- 400 a year, two for each driverless forklift.
- Job: fills the gap between the mast's foot plate and the chassis floor plate, so that the mast stands plumb. The gap is known only once the mast hangs in its pivots; it is about 2 mm.
- Datum: the point midway between two M16 bolts that stand 60 mm apart across the truck.
- The two plates overlap from 30 mm behind the bolt line to 75 mm ahead of it.
- The foot plate has 20 mm holes, so that the mast can be moved before the bolts are tightened.
- In the floor plate, a slot for another screw's head begins 75 mm outward of the datum.
- Load: 11 kN downward, with the load fully to one side.
- Indoors, with drips and wet floors.

Its thickness is the one size that changes from truck to truck, so everything else should be a plain flat outline that can be cut from whatever sheet fits. Laser-cut DC01 does that: cold-rolled sheet has an even thickness, and no die is needed. The nominal shim is 2 mm, zinc-coated against wet floors.

It is 105 mm deep, the whole overlap of the two plates, so the foot doesn't rock on a narrow strip. It is 140 mm wide, which ends 5 mm short of the slot. The corners have a 6 mm radius.

The two holes are 20 mm, as in the foot plate, so the shim doesn't stop the mast from being shifted 2 mm round its M16 bolts. About 14,040 mm² remain, and 11 kN press on them with 0.8 MPa.

The model, in CadQuery:

```python
"""Foot shim."""

import cadquery as cq

SILL_END = 1620
FOOT_X = 1515
FOOT_BOLT_X = 1545
FOOT_BOLT_Y = (-250, -190, 190, 250)
FOOT_SHIM_L = 140
FOOT_SHIM_T = 2


def make_foot_shim():
    """Carries the foot plate across its whole overlap with the floor plate; its thickness is chosen once the mast hangs in its pivots"""
    pitch = FOOT_BOLT_Y[1] - FOOT_BOLT_Y[0]
    x0, x1 = FOOT_X - FOOT_BOLT_X, SILL_END - FOOT_BOLT_X
    return (
        cq.Workplane("XY")
        .center((x0 + x1) / 2, 0)
        .rect(x1 - x0, FOOT_SHIM_L)
        .extrude(FOOT_SHIM_T)
        .edges("|Z")
        .fillet(6)
        .cut(
            cq.Workplane("XY")
            .pushPoints([(0, -pitch / 2), (0, pitch / 2)])
            .circle(20 / 2)
            .extrude(FOOT_SHIM_T)
        )
    )


result = make_foot_shim()
```
